A four-pole motor socket needs one kind of pin for three phases and earth. Heights are from the underside of the socket's foot, outwards positive.

1. It carries 5.4 A, and 16.9 A for 3 s, at 200 V.
2. It is held in plastic that reaches from −2.5 to 1.2 mm, and may not move when plugs are pushed on or pulled off.
3. Outside, it enters a spring contact for a 1.5 mm pin. At least 4.5 mm must stand free, and the tip stays below 7.4 mm.
4. Inside, it enters another such contact, which starts at −5.0 mm and is 4.6 mm deep; at least 3 mm must engage.
5. The earth pin is the same piece, set 1 mm further out so that it connects first.
6. Neighbouring pins stand 4.2 mm apart.
7. 120,000 a year.

Both contacts fix the diameter at 1.5 mm. Peak current is then 16.9 / 1.77 = 9.5 A/mm² for a few seconds, which brass carries. At 120,000 a year the pin is cold headed from C260 wire, with hardly any waste, and then tinned.

A collar 2.1 mm across and 0.8 mm high anchors it in the plastic, which is moulded round it. It holds about as much metal as 1.6 mm of wire, little more than one diameter, so it is easily upset. Neighbouring collars keep 2.1 mm of plastic between them.

Above the collar's face the pin runs 7 mm, and below it 7.6 mm. With the collar at −1.6 mm, 5 mm stands free outside and 4.2 mm enters the inner contact. Set 1 mm further out for earth, the tail still engages by 3.2 mm. Both ends taper to lead into their contacts.

The part in CadQuery (millimetres):

```python
"""Power pin."""

import cadquery as cq

POWER_PIN = (1.5, 2.1, 0.8, 7, 7.6)


def pin_profile(d, collar, collar_h, mating, shank):
    """A contact pin with a lead-in at each end; the collar on z = 0 anchors it in the moulding."""
    r, tip = d / 2, collar_h + mating
    return [(0, -shank), (0.75 * r, -shank), (r, 0.4 * r - shank), (r, 0), (collar / 2, 0), (collar / 2, collar_h), (r, collar_h), (r, tip - 0.6 * r), (0.65 * r, tip), (0, tip)]


result = (
    cq.Workplane("XZ")
    .polyline(pin_profile(*POWER_PIN))
    .close()
    .revolve(360, (0, 0), (0, 1))
)
```
